One moving part links a contactor's magnet to its four contact bridges. It travels 4.6 mm to the rear, a million times, in damp or dry air and beside arcs. Heights are from the rear face with the contactor open; x is from the centre.

- **Armature:** 14 mm thick (up to 14.5), back at 50, held by a cross leaf of 6 x 0.5 mm near 48.7.
- **Bridges:** at x 5.45 and 16.35 on both sides, 5.8 x 1.2 mm, undersides at 64.7. Mid-length notches are 1.8 mm wide and 0.6 deep. Each lifts 1.5 mm against a spring, 4.6 mm outside, 3.8 inside, 4.7 long, which presses with 1.6 N, and with 3.1 N once the bridge has lifted.
- **Housing:** stop at 53; shafts 9.1 x 26 mm from 51.5 to 58.
- **Front openings:** 9.6 x 11.6 mm.
- **Add-on blocks:** catch hooked ridges. The inner pair has its back at x 8.1, hooks inward, top 78.5; the outer has its back at 12.1, hooks outward, top 80.3.

Soot must stay off the magnet. 300,000 a year.

It slides with small clearance in changing humidity, so it is PBT-GF30 V0, which hardly swells. It is injection moulded along the bridge windows, with the parting in the middle, so all four windows need no slides.

A 3 mm crossbar joins four posts of 8.5 x 11 mm and meets the housing's stop. Each window is 6.2 mm wide. Two 1 mm ribs guide the bridge by its notches, and a 3.4 mm peg centres the spring between them. The ribs end in a bevel, so the spring's end coil can't hang on them.

Each post has a floor and a roof, 1.1 mm thick and 25.4 mm long. The floor nearly fills the 26 mm shaft and keeps soot from the magnet.

Two cheeks, 14.7 mm apart, straddle the armature. Slots of 6.4 x 1.5 mm in them take the leaf. They run across the mould's draw, so each needs a slide from its side.

CAD program (CadQuery, mm):

```python
"""Carrier."""

import cadquery as cq
from math import radians, tan

WIDTH = 45
DRAFT = 0.5
PLAY = 0.2
SHEET = 0.5
SHEETS = 28
YOKE = 7
STACK = SHEET * SHEETS
STACK_SEAT = STACK + 0.7  # sheets are stacked to height, within half a sheet
ARMATURE_TOP = 50
STROKE = 4.6
OVERTRAVEL = 1.5
PITCH = 10.9
LANES = [PITCH * (i - 1.5) for i in range(4)]
CHAMBER_Y = 13
CONTACT_Z = 58
CONTACT_T = 2
TIP_T = 0.8
BRIDGE_W = 5.8
BRIDGE_T = 1.2
CONTACT_FACE = CONTACT_Z + CONTACT_T
BRIDGE_Z = CONTACT_FACE + 2 * TIP_T + STROKE - OVERTRAVEL
POST, HEAD_TOP, RIDGE_W, RIDGES = (8.5, 11), 75.5, 4.9, ((8.1, 78.5, -1), (12.1, 80.3, 1))  # a ridge: its back, its top, the way it hooks
RIDGE_R = 2
CROSSBAR_TOP, WINDOW_TOP, CHEEK_X, RIB = 53, 70.6, (STACK_SEAT / 2, STACK_SEAT / 2 + 1.7), (0.6, 1, 2.8)
BAFFLE_T, BAFFLE_Y, BAFFLE_GAP = 1.1, CHAMBER_Y - 0.3, 0.4
RETAINER_W = 6
RETAINER_T = 0.5
RETAINER_BOW = 4
RETAINER_SLOT_Z = (47.9, 49)
SILL = RETAINER_SLOT_Z[1] - RETAINER_T - CHEEK_X[1] * tan(radians(RETAINER_BOW))
CHEEK_SLOT_W, CHEEK_SLOT_Z = RETAINER_W + 2 * PLAY, (SILL, SILL + 1.5)
CONTACT_SPRING = (0.4, 4.6, 3, 6.3, WINDOW_TOP - BRIDGE_Z - BRIDGE_T)
SPRING_PEG_D = CONTACT_SPRING[1] - 2 * (CONTACT_SPRING[0] + PLAY)


def span(size, middle=0):
    return middle - size / 2, middle + size / 2


def lean(height):
    """What a drafted face loses over that height."""
    return height * tan(radians(DRAFT))


def pad(x, y, z, r=0, corners=None):
    """A drafted block on XZ that spans x and y at z[0] and narrows toward z[1]."""
    profile = cq.Sketch().rect(abs(x[1] - x[0]), abs(y[1] - y[0]))
    if r:
        profile = profile.vertices(corners).fillet(r)
    return (
        cq.Workplane("XZ")
        .transformed(rotate=(180 if z[1] < z[0] else 0, 0, 0), offset=(sum(x) / 2, sum(y) / 2, z[0]))
        .placeSketch(profile)
        .extrude(abs(z[1] - z[0]), taper=DRAFT)
    )


def boss(x, y, d, z, taper=DRAFT):
    """A drafted round of diameter d at z[0]."""
    height = abs(z[1] - z[0])
    way = cq.Vector(0, 0, 1 if z[1] > z[0] else -1)
    stud = cq.Solid.makeCone(d / 2, d / 2 - height * tan(radians(taper)), height, cq.Vector(x, y, z[0]), way)
    return cq.Workplane(obj=stud)


window, half, wall = BRIDGE_W + 2 * PLAY, POST[1] / 2, 1.4
floor, roof = (CONTACT_Z - BAFFLE_GAP - BAFFLE_T, CONTACT_Z - BAFFLE_GAP), (WINDOW_TOP, WINDOW_TOP + BAFFLE_T)
rib = [(RIB[0], -0.5), (-RIB[0], -0.5), (-RIB[0], RIB[2] - RIB[0]), (RIB[0], RIB[2] + RIB[0])]

carrier = pad(span(2 * LANES[3] + POST[0]), (ARMATURE_TOP, CROSSBAR_TOP), (0, half))
for x in LANES:
    carrier = carrier.union(pad(span(POST[0], x), (ARMATURE_TOP, HEAD_TOP), (0, half)))
for side in (-1, 1):
    cheek = [side * x for x in CHEEK_X]
    carrier = carrier.union(pad(cheek, (ARMATURE_TOP - YOKE + 0.5, ARMATURE_TOP + 0.5), (0, half)))
    # Hooked ridges drive the add-on blocks
    for back, top, way in RIDGES:
        back, way = side * back, side * way
        corner = ">Y and <X" if way > 0 else ">Y and >X"
        stem = pad((back, back + way * RIDGE_W / 2), (HEAD_TOP - 1, top), (0, half), RIDGE_R, corner)
        # The lip starts inside the stem, clear of its rounded corner
        root = (RIDGE_R + RIDGE_W / 2) / 2
        lip = pad((back + way * root, back + way * RIDGE_W), (top - wall, top), (0, half))
        carrier = carrier.union(stem.union(lip))

for x in LANES:
    # Window between a cored post and a cored head, open up into the roof that closes it
    carrier = carrier.cut(pad(span(window + 0.1, x), (BRIDGE_Z - lean(half), sum(roof) / 2), (half, 0)))
    for z in ((ARMATURE_TOP + 2, floor[0]), (floor[1], BRIDGE_Z - wall), (roof[1], HEAD_TOP - wall)):
        carrier = carrier.cut(pad(span(window - PLAY, x), z, (half, wall / 2), r=0.6))
    # Floor and roof of the arc chamber keep soot from the magnet and lengthen the way to the head
    for z in (floor, roof):
        carrier = carrier.union(pad(span(POST[0], x), z, (0, BAFFLE_Y)))

carrier = carrier.mirror("XZ", union=True)

for x in LANES:
    # The peg centres the spring between the ribs, whose bevelled ends shed its end coil
    for way in (-1, 1):
        carrier = carrier.union(
            cq.Workplane("XZ")
            .polyline([(x + way * (window / 2 + out), BRIDGE_Z + z) for out, z in rib])
            .close()
            .extrude(RIB[1] / 2, both=True)
        )
    carrier = carrier.union(boss(x, 0, SPRING_PEG_D, (WINDOW_TOP + PLAY, WINDOW_TOP - 1), taper=5))

carrier = carrier.cut(
    cq.Workplane("XY", origin=(0, 0, CHEEK_SLOT_Z[0]))
    .rect(2 * WIDTH, CHEEK_SLOT_W)
    .extrude(CHEEK_SLOT_Z[1] - CHEEK_SLOT_Z[0])
)

result = carrier
```
